Beside a paint robot's shoulder, a plastic clamp holds a hose conduit. This part carries the clamp clear of a steel plate.

- Plate: 4 mm thick, with a 9 mm hole. An M8 × 40 screw comes through from behind.
- Clamp: PA6, with a flat foot, 52 × 36 mm, with a threaded M8 insert 14 mm deep. The foot sits 26 mm above the plate.
- The conduit's centre is 48 mm above the foot, and it tugs sideways with up to 200 N as the robot moves.
- The clamp must be free to be set at any angle about the screw.
- Solvent mist and wet cleaning.
- 600 a year.

A round sleeve over the screw does everything asked: it sets the height, and the clamp can be turned to any angle before the screw is tightened. It is 26 mm long, so the M8 × 40 reaches 10 mm into the clamp's insert and can't bottom.

The outside follows from the tug. 200 N acts 74 mm above the plate and makes 15 N·m. Inside its chamfers, the end of a 24 mm post is a ring of 10 to 23 mm, with an area of 337 mm² and a section modulus of 1152 mm³. To keep all of it pressed on the plate, the screw needs 15 N·m × 337 / 1152 = 4.4 kN of tension. The clamp's insert won't tear out at that: at least 10 mm across and 14 mm long, it puts 10 MPa of shear on the plastic round it, and damp PA6 takes about 25 for a short time. But the screw pulls for years, and PA6 creeps, so tension that only the plastic holds will fade. The insert must therefore lie flush with the foot and be at least 12 mm across. The screw then draws it against the post's end, metal on metal: 4.4 kN on a ring of 10 to 12 mm is 127 MPa, which brass and 6061-T6 both bear. The insert's width and seat aren't given, so they must be measured on a clamp before the posts are ordered. The post also stays inside the clamp's 36 mm foot.

I turn it from 6061-T6 bar with a 9 mm bore and 0.5 mm chamfers. Aluminium stands the solvent and washing without a coating, so the piece is finished when it leaves the lathe.

CAD program (CadQuery, mm):

```python
"""Clamp post."""

import cadquery as cq

CLAMP_POST = 26

post = (
    cq.Workplane("XY")
    .circle(24 / 2)
    .circle(9 / 2)
    .extrude(CLAMP_POST)
    .edges("%CIRCLE")
    .chamfer(0.5)
)

result = post
```
